Under each motor of a farm drone, a circuit board sits in a box whose floor is a heat sink, screwed on from below. The joint between box and floor must keep out dust and drizzle.

1. Datum: the rotor's axis, x outward along the arm.
2. The floor plate reaches from x −42.3 to 40.5 and 51.5 mm to each side, with 13.5 mm corners.
3. The board reaches from x −36 to 37 and 48 mm to each side, with 10 mm corners. Nothing may lie under it, since the sink touches it there.
4. The box's wall is 1.9 mm thick and stands 1 mm outside the board's outline. In the middle 56 mm of the arm side a rubber cable seal takes its place, from x −42 to −37.
5. Screw posts hold a gap of 1 mm between wall and plate.
6. The joint is opened for repairs.
7. 80,000 a year.

The posts fix the gap at 1 mm, so the seal only has to fill it softly. I take closed-cell foam 1.5 mm thick, which is squeezed by a third; open cells would soak up the drizzle. It follows an uneven casting without pushing the plate away from its posts.

The ring's outer edge follows the floor plate and its inner edge the board's outline. That leaves a band 3.5 mm wide on three sides, with the 1.9 mm wall pressing 0.6 mm inside its outer edge. On the arm side the band grows to 6.3 mm, because the cable seal there is 5 mm wide and must rest on it fully.

No screw passes through the ring, so it has no holes to leak. It is a flat shape, cut on a steel-rule die. Glued to the plate, it comes away with the floor when the box is opened.

CAD program (FreeCAD, mm):

```python
"""Controller gasket."""

import FreeCAD as App
import Part
from FreeCAD import Vector

ESC_X = (-36, 37)
ESC_W = 96
ESC_R = 10
SKIRT = (1, 2.9)
SEAL_T = 1.5
LEAD_SEAL_X = (-42, -37)


def oblong(x0, x1, y0, y1, r):
    block = Part.makeBox(x1 - x0, y1 - y0, SEAL_T, Vector(x0, y0, 0))
    corners = [e for e in block.Edges if e.BoundBox.ZLength > SEAL_T / 2]
    return block.makeFillet(r, corners)


out = SKIRT[1] + 0.6
outer = oblong(LEAD_SEAL_X[0] - 0.3, ESC_X[1] + out, -ESC_W / 2 - out, ESC_W / 2 + out, ESC_R + out)
inner = oblong(ESC_X[0], ESC_X[1], -ESC_W / 2, ESC_W / 2, ESC_R)

result = outer.cut(inner)
Part.show(result)
```
